This is the mounting plate of a hanger that stores a laser welder's spare lead, 60 N in all, on the side of the cabinet's hood; 400 are needed a year, for indoor use. Measured from the crown of the lead's saddle, the hood has clearance holes for M6 at 90 mm to each side, 49 and 89 mm below; the saddle, a 2 mm strip arched to 221 mm radius over 28° each way, is permanently joined on edge to the plate and reaches out to 112 mm from the hood, where a guard plate 262 mm wide hides all four holes from outside. The plate must lie flat on the hood, whose top is 16 mm above the crown, and stay clear of a side panel that lifts to 114 mm below it.

With the guard plate in front, no straight tool reaches the screws from outside. They are therefore driven from inside the hood, and this plate carries the threads: four M6 clinch nuts in 8.7 mm holes. Their bodies stand on the outer face, under the saddle, so the back stays flat against the hood.

The plate is laser-cut from 2 mm DC01, welded to the saddle and then powder coated, with the screw seats masked. At 232 x 112 mm it leaves 12 mm beyond each end of the saddle and 8 mm over its crown for the weld. Its lower edge ends 10 mm above the lifted side panel.

The lead's weight acts about 57 mm out from the hood and tries to tip the saddle forward. At the upper row of holes that gives 60 x 57 / ((232 - 2 x 8.7) x 2² / 6) = 24 MPa, which this steel bears easily.

The model, in build123d:

```python
"""Hanger back. x runs from the middle of the saddle, y up from the floor, with the saddle's crown at y = 704, and z out from the hood."""

from build123d import *

BRACKET = 2
CLINCH = {4: (5.4, 7.9, 2), 5: (6.4, 8.7, 2), 6: (8.7, 11, 4)}  # hole, body, height
HANGER_X = -146
HANGER_W = 262
HANGER_Z = (600, 774)
SADDLE_TOP_Z = 704
HANGER_SCREWS = [(HANGER_X + x, z) for x in (-90, 90) for z in (615, 655)]
CUT = Mode.SUBTRACT


def pad(size, span, at=((0, 0),), r=0, on=Plane.XY, mode=Mode.ADD):
    """Rectangles with corner radius r, between two heights over a plane."""
    with BuildSketch(on.offset(span[0])) as sketch:
        with Locations(*at):
            RectangleRounded(size[0], size[1], r) if r else Rectangle(size[0], size[1])
    extrude(sketch.sketch, span[1] - span[0], dir=on.z_dir, mode=mode)


def boss(d, span, at=((0, 0),), on=Plane.XY, mode=Mode.ADD):
    with BuildSketch(on.offset(span[0])) as sketch:
        with Locations(*at):
            Circle(d / 2)
    extrude(sketch.sketch, span[1] - span[0], dir=on.z_dir, mode=mode)


def bore(d, span, at=((0, 0),), on=Plane.XY):
    boss(d, span, at, on, CUT)


def pierce(d, at, on=Plane.XY):
    """Round holes through the sheet that lies at a plane."""
    bore(d, (-3, 3), at, on)


low, high = HANGER_Z[0], SADDLE_TOP_Z + 8
with BuildPart() as piece:
    pad((HANGER_W - 30, high - low), (0, BRACKET), [(0, (low + high) / 2)], 10)
    pierce(CLINCH[6][0], [(x - HANGER_X, z) for x, z in HANGER_SCREWS])

result = piece.part
```
